- Under a drone's plastic tail floor, this part ties the feet of three arm mounts together.
- Datum: centre plane x = 0, aircraft's centre y = 0 (aft positive), floor's underside z = 0.
- M5 bolts come down at (±175.4, 254.6), (±193.2, 205.7), (±130.3, 238.2), (±148.1, 189.3), (±161.7, 221.9), (±26, 263), (±26, 311) and (0, 287).
- Pull: 2.4 kN outward along each side arm, whose axis runs 20° aft of square, and 1.8 kN aft at the rear mount.
- Keep clear of two rails that end at y = 170 (x = ±146 to ±166), cable grommets 39 mm wide at (±112, 170), and fuel fittings that reach y = 230 within x = ±70.
- Spray mist, fertiliser and petrol drips.
- One per aircraft, 300 aircraft a year.

The plastic floor would creep under a steady pull, so the force between the arms needs a metal path. A flat laser-cut plate of 6061-T6, 3 mm thick and anodised, gives it.

Each side mount gets a pad of 62 x 66 mm, square to its arm and round all five bolts. A band joins the pads and widens aft to take in the rear mount. Its front edge at y = 234 passes 4 mm behind the fuel fittings, and the pads end 10 mm behind the rails.

Two windows of 46 x 24 mm save mass. Beside them about 30 mm of width remains, so the tension is 2,400 N / (30 × 3) = 27 MPa. The pull also bends this section, whose middle lies 40 mm behind the centres of the side mounts: 2,400 N × 40 mm × 28 mm / 35,800 mm⁴ = 75 MPa more at the front edge. Together that is 102 MPa. The front edge's corners at x = ±105, where the band turns toward the pads, see more. The band is 33 mm across there and its middle lies 26 mm behind the same centres: 2,400 N / (33 × 3) + 6 × 2,400 N × 26 mm / (3 × 33²) = 24 + 115 = 139 MPa, still well under this alloy's yield of about 240 MPa. This counts the whole pull of a side arm as square to the aircraft; the rear mount's 1.8 kN bends the band the other way and eases these corners.

The weak spot is the way forward. The aft pull, 1.8 kN from the rear mount and 0.8 kN from each side arm, goes through the floor to the rails just ahead of the pads, 1.7 kN a side. Between grommet and rail's outer face the plastic carries it alone, at 1,700 N / (35 × 3.5) = 14 MPa. It can creep there, though over a far shorter length than between the arms. The holes are 5.5 mm, and the outline's corners are rounded to 3 mm.

The model, in FreeCAD:

```python
"""Backing plate. The tail's lower chord: it ties the clamps of the three rear arms together under the plastic floor.

Drawn with its underside at z = 0; in place its top lies against the floor's underside, 3 mm lower than drawn."""

import FreeCAD as App
import Part
from FreeCAD import Vector

SIDE_ROTOR = (890, 487)
CENTRE_ROTOR = 852
SWEEP = 20  # of the side arms, from square; all six motors stand upright
SIDE_REACH, CENTRE_REACH = 733, 479  # from the fold's thread to the rotor
DECK = 3
CLAMP_BOLT = 26
SIDE_STATIONS, CENTRE_STATIONS = (-18, -66), (-62, -110)  # of the two clamps along a root
BACKING, BACKING_TIE, BACKING_WINDOW = (31, 33), [(105, 234), (150, 205), (150, 245), (33, 318)], (66, 260, 46, 24)  # under the tail's floor
CLEAR = {3: 3.4, 4: 4.5, 5: 5.5, 6: 6.6}
SIDES = (-1, 1)


def both(points):
    """The points and their images across the centre plane."""
    return [(s * p[0], *p[1:]) for p in points for s in SIDES]


def whole(half):
    """A closed outline from its right half."""
    return [*half, *((-x, y) for x, y in reversed(half) if x)]


def prism(points, thickness):
    """A polygon in the XY plane, extruded upward."""
    corners = [Vector(x, y, 0) for x, y in points]
    return Part.Face(Part.makePolygon(corners + corners[:1])).extrude(Vector(0, 0, thickness))


def round_upright(shape, r):
    """The shape with its upright edges rounded to r."""
    return shape.makeFillet(r, [e for e in shape.Edges if e.BoundBox.ZLength > 1])


class Arm:
    """Where an arm's root lies, seen from above."""

    def __init__(self, rotor, heading):
        self.side = rotor[0] != 0
        self.reach = SIDE_REACH if self.side else CENTRE_REACH
        self.stations = SIDE_STATIONS if self.side else CENTRE_STATIONS
        self.drive = App.Placement(Vector(*rotor, 0), App.Rotation(Vector(0, 0, 1), heading))
        self.root = self.drive * App.Placement(Vector(-self.reach, 0, 0), App.Rotation())
        self.bolts = [point(self.root, x, s * CLAMP_BOLT) for x in self.stations for s in SIDES]
        self.bolts.append(point(self.root, sum(self.stations) / 2, 0))  # keys the root in shear; its lock nut is only run up


def point(place, x, y):
    p = place.multVec(Vector(x, y, 0))
    return p.x, p.y


ARMS = [Arm(SIDE_ROTOR, SWEEP),  # rear right
        Arm((0, CENTRE_ROTOR), 90),  # tail
        Arm((-SIDE_ROTOR[0], SIDE_ROTOR[1]), 180 - SWEEP)]  # rear left
REAR_RIGHT = ARMS[0]
TAIL_BOLTS = [p for arm in ARMS for p in arm.bolts]


def plate(half, ear, thickness, bores, windows=()):
    """A flat plate from the right half of its outline, with the ears of an arm pair, round holes and rounded windows."""
    right = prism(ear, thickness)
    left = right.mirror(Vector(0, 0, 0), Vector(1, 0, 0))
    flat = prism(whole(half), thickness).fuse([right, left]).removeSplitter()
    flat = round_upright(flat, 3)
    cuts = []
    for x, y, w, h in windows:
        window = Part.makeBox(w, h, thickness + 2, Vector(x - w / 2, y - h / 2, -1))
        cuts.append(round_upright(window, 8))
    for d, points in bores:
        cuts += [Part.makeCylinder(d / 2, thickness + 2, Vector(x, y, -1)) for x, y in points]
    return flat.cut(cuts)


middle = sum(SIDE_STATIONS) / 2
ear = [point(REAR_RIGHT.root, middle + i * BACKING[0], j * BACKING[1]) for i, j in ((-1, -1), (1, -1), (1, 1), (-1, 1))]

result = plate(BACKING_TIE, ear, DECK, [(CLEAR[5], TAIL_BOLTS)], both([BACKING_WINDOW]))
Part.show(result)
```
